Under a drone's belly, two parallel bars carry a suspended camera tray and a few antennas. This is one of them; 80 are needed a year.

What it meets, measured from its middle:
- Two hanger plates, 6 mm thick, centred at ±84 mm, each with a 12.2 mm round bore. An M3 set screw comes up into each bore from below.
- Split clamps, 8 mm wide with a 12 mm bore, that grip it at ±53 mm for the tray and at other places between the hangers. They must be free to sit anywhere along it during assembly.

Loads: 1.4 kg hangs on the two bars. In a hard landing at 12 g that is 41 N at each of the two tray clamps. The bar must neither slide nor turn in its hangers.

It works outdoors, from -10 to 40 °C.

Clamps that may sit anywhere call for a plain round bar, so I saw it from stock tube: aluminium 6061-T6, 12 mm outside with a 1 mm wall. It is anodised for outdoor use.

Each tray clamp is 31 mm inside its hanger. Bending is 41 N x 31 mm = 1,270 N mm, the tube's section modulus is 88 mm³, and the stress is about 14 MPa. A solid bar would only add mass.

To lock it, a jig drills a 3.4 mm hole through one wall at each hanger, 84 mm either side of the middle. The set screw passes through this hole and presses the opposite wall into the hanger's bore. The screw's body in the hole then stops the rail from sliding or turning, even if its pressure eases, and it can't dent the wall that it enters. The tube is 224 mm long, so 25 mm stands out beyond each hanger.

The model, in CadQuery:

```python
"""Rail."""

import cadquery as cq

M3_CLEAR = 3.4
RAIL_D = 12
RAIL_WALL = 1
RAIL_L = 224
HANGER_Y = 84

rail = (
    cq.Workplane("XY")
    .workplane(offset=-RAIL_L / 2)
    .circle(RAIL_D / 2)
    .circle(RAIL_D / 2 - RAIL_WALL)
    .extrude(RAIL_L)
)
screws = (
    cq.Workplane("XZ")
    .pushPoints([(0, -HANGER_Y), (0, HANGER_Y)])
    .circle(M3_CLEAR / 2)
    .extrude(RAIL_D)
)
rail = rail.cut(screws)  # a set screw passes each, and presses the far wall into the hanger

result = rail
```
